A helicopter drone's tail boom is held by two cross-blocks between upright side plates of thin sheet. Side thrust at the tail tries to push one block to port and the other to starboard, which would bend the plates out of their plane. A piece on top of the blocks must prevent this.

1. Datum: midway between the blocks, on their flat top faces.
2. Blocks: centred 57.5 mm ahead of the datum and 57.5 mm behind it, each 14 mm thick.
3. Each block has four M5 threads, 9.5 mm deep, at 24 and 72 mm on both sides of the centre line.
4. Side plates: inner faces 164 mm apart.
5. Sideways force between the blocks: 1.0 kN either way.
6. Units above and below leave little height; keep it flat.
7. 40 needed a year.

A flat sheet is very stiff against being sheared in its own plane, and that is the load here. Screwed to both blocks, it makes them one frame, and the side plates then feel only push and pull along their length.

The sheet is 162 x 135 mm, with 1 mm free at each side plate and 3 mm past the blocks' outer faces. It is 2 mm of 7075-T6. A 60 mm hole in the middle saves weight and leaves 102 mm of width there. The shear stress is 1000 / (102 x 2) = 4.9 MPa, so strength is not the limit.

Four screws in each block share the 1.0 kN, 250 N apiece, through 5.5 mm clearance holes. The two forces also turn the sheet in its plane, so the outer screws take about 360 N fore and aft as well.

It is laser-cut in one pass with no bends, then tumbled and anodised black.

CAD program (build123d, mm):

```python
"""Boom deck. Ties the two blocks, so that the tail's side thrust reaches the side plates in their own plane.

Y runs aft and Z up. The brief's datum, midway between the blocks on their top faces, is at (0, 467.5, 0).
"""

from build123d import *

SIDES = (1, -1)
CLEAR = {3: 3.4, 4: 4.5, 5: 5.5, 6: 6.6, 8: 9, 10: 11}
PLATE_X = 82
PLATE_T = 2
BOOM_BLOCK_Y = (410, 525)
DECK_SCREWS = [(s * x, y) for x in (24, 72) for s in SIDES for y in BOOM_BLOCK_Y]

middle = sum(BOOM_BLOCK_Y) / 2
with BuildPart() as deck:
    with BuildSketch():
        with Locations((0, middle)):
            RectangleRounded(2 * PLATE_X - 2, BOOM_BLOCK_Y[1] - BOOM_BLOCK_Y[0] + 20, 5)
            Circle(30, mode=Mode.SUBTRACT)
        with Locations(*DECK_SCREWS):
            Circle(CLEAR[5] / 2, mode=Mode.SUBTRACT)
    extrude(amount=PLATE_T)

result = deck.part
```
